The battery of a stabilised camera head slides into this holder from the front and is locked there by hand. The battery is 40 mm wide, 142 long and 43 high and weighs 350 g. The datum is the middle of the lower edge of its rear end. Ribs for the fingers begin 18 mm up its sides. Two ears at its front, 26.5 mm to each side and 10 mm up, have holes for M4 thumb screws, and their rear faces lie 139 mm ahead of the datum. A contact block of 16 x 10 x 10 mm presses up against the underside, centred 27 mm ahead; its 3 mm lead leaves rearward. The holder hangs from a metal lug whose face is 6 mm behind the datum and reaches from 3 to 20 mm above it, with two M4 threads 12 mm to each side, 11.5 mm up. Allow for bounces of 2 g, outdoors. Sixty a year are needed, without moulds.

Pockets, bosses and a lead hole point in several directions, and a mould is ruled out, so this is printed in PA12 powder, which needs no supports.

The floor and side walls are 3 mm thick, with 0.3 mm of room on each side of the battery. The walls are 16 mm high over most of their length, which leaves the finger ribs free, and rise to 28 mm at the rear.

The rear wall fills the 6 mm to the lug. Its screw heads sink 3 mm, so the battery can slide fully home over them. At 2 g the battery pulls with 6.9 N, 77 mm ahead of the lug: 0.53 N m, or about 31 N in each screw.

A keel under the floor houses the contact block, with about 2 mm of nylon below it. The keel's hollow is 6 mm deep and 24 wide, and alone would let the block stand 4 mm off to either side. So the block's foot sits in a socket 4 mm deeper, with 0.3 mm of room on each side, which places it 27 mm ahead of the datum. Glue keeps it from lifting out while the battery is away. The lead lies in a groove behind the socket and leaves through a 5 mm hole. Round bosses along both sides end at the battery's ears and take threaded inserts for the thumb screws. The holes for these are 5.6 mm wide, as the usual melt-in M4 insert needs; at 5 mm they would be 0.6 mm too tight. That leaves 3.2 mm of nylon around them.

The model, in build123d:

```python
"""Battery tray. Its origin is under the middle of the battery's rear end."""

import math
from build123d import *

BOLT_HOLE = 8.4
PAN_FACE = -45
PAN_LUG = 44
TRAY_SCREWS = (-12, 12)
TRAY_SCREW_AT = 25.5
TRAY_RECESS = 3
BATTERY, BATTERY_AT, BATTERY_EAR = (40, 142, 43), (-50, -82), (26.5, 10)
CONTACT, CONTACT_AT = (16, 10, 10), -27
PITCH = {2: 0.4, 2.5: 0.45, 3: 0.5, 4: 0.7, 5: 0.8, 6: 1, 8: 1.25}
CLEAR = {2.5: 2.9, 3: 3.4, 4: 4.5, 5: 5.5, 6: 6.6, 8: BOLT_HOLE}
PLUS_Y = (0, 1, 0)
CUT = Mode.SUBTRACT
HANGING = (Align.CENTER, Align.CENTER, Align.MAX)
HOLE_TABLE = []  # kind, spots, way, size and depth of each hole


def outline(points):
    """A face from its corners, (x, y) or (x, y, radius)."""
    corners = []
    for before, point, after in zip(points[-1:] + points[:-1], points, points[1:] + points[:1]):
        p = Vector(*point[:2])
        a, b = (Vector(*before[:2]) - p).normalized(), (Vector(*after[:2]) - p).normalized()
        half, r = math.radians(a.get_angle(b)) / 2, point[2] if len(point) > 2 else 0
        corners.append((p + a * (r / math.tan(half)), p + (a + b).normalized() * (r / math.sin(half) - r), p + b * (r / math.tan(half))) if r else (p,))
    edges = []
    for corner, after in zip(corners, corners[1:] + corners[:1]):
        if len(corner) == 3:
            edges.append(Edge.make_three_point_arc(*corner))
        if (after[0] - corner[-1]).length > 1e-6:
            edges.append(Edge.make_line(corner[-1], after[0]))
    face = Face(Wire(edges))
    return face if face.normal_at().Z > 0 else -face


def rect(x, y, r=0):
    return outline([(x[0], y[0], r), (x[1], y[0], r), (x[1], y[1], r), (x[0], y[1], r)])


def about(size, middle=0):
    return middle - size / 2, middle + size / 2


def slab(face, span, plane=Plane.XY, mode=Mode.ADD):
    """Extrudes a face between two heights over a plane. Plane.YZ runs along x, Plane.ZX along y."""
    extrude(plane.offset(span[0]) * face, amount=span[1] - span[0], dir=plane.z_dir, mode=mode)


def mouths(spots, way):
    return Locations(*(Plane(spot, z_dir=-Vector(way)).location for spot in spots))


def hole(kind, spots, way, size, depth, d, mouth=0):
    """Cuts holes of diameter d, with a 90 degree mouth if given, and enters them in the hole table."""
    HOLE_TABLE.append((kind, spots, way, size, depth))
    with mouths(spots, way):
        Cylinder(d / 2, depth, align=HANGING, mode=CUT)
        if mouth:
            Cone(d / 2, mouth / 2, (mouth - d) / 2, align=HANGING, mode=CUT)
        if kind == "tap":
            Cylinder(tap_drill(size) / 2, depth + 2 * PITCH[size], align=HANGING, mode=CUT)


def tap_drill(m):
    return round((m - PITCH[m]) * 20) / 20


def drill(spots, way, d, depth):
    hole("drill", spots, way, d, depth, d)


half, length, wall = BATTERY[0] / 2 + 0.3, BATTERY[1] - 3, -BATTERY_AT[0] - PAN_LUG
screws = [(u, 0, PAN_FACE - TRAY_SCREW_AT - BATTERY_AT[1]) for u in TRAY_SCREWS]
with BuildPart() as tray:
    slab(outline([(wall, -3), (wall, 28, 3), (-8, 28, 3), (-22, 16, 6), (-length, 16), (-length, -3)]), about(2 * half + 6), Plane.YZ)
    with Locations(*[(side * BATTERY_EAR[0], -length / 2 - 10, BATTERY_EAR[1]) for side in (-1, 1)]):
        Cylinder(6, length - 20, rotation=(90, 0, 0))
    slab(outline([(0, -3), (-3, -12, 2), (-30, -12, 20), (-84, -8, 2), (-90, -3)]), about(30), Plane.YZ)  # keel
    slab(rect(about(2 * half), (-length, 0)), (0, 30), mode=CUT)
    slab(rect(about(24), (-length + 10, -96), 5), (-3, 0), mode=CUT)
    slab(rect(about(24), (-82, -8), 5), (-6, 0), mode=CUT)
    slab(rect(about(CONTACT[0] + 0.6), about(CONTACT[1] + 0.6, CONTACT_AT)), (-CONTACT[2], 0), mode=CUT)  # places the contact block
    drill(screws, PLUS_Y, 8.2, TRAY_RECESS)
    drill(screws, PLUS_Y, CLEAR[4], wall)
    drill([(0, CONTACT_AT, -7)], PLUS_Y, 5, wall - CONTACT_AT)  # battery lead, from the contact block's socket
    drill([(side * BATTERY_EAR[0], -length, BATTERY_EAR[1]) for side in (-1, 1)], PLUS_Y, 5.6, 8)  # M4 inserts, melted in

result = tray.part
```
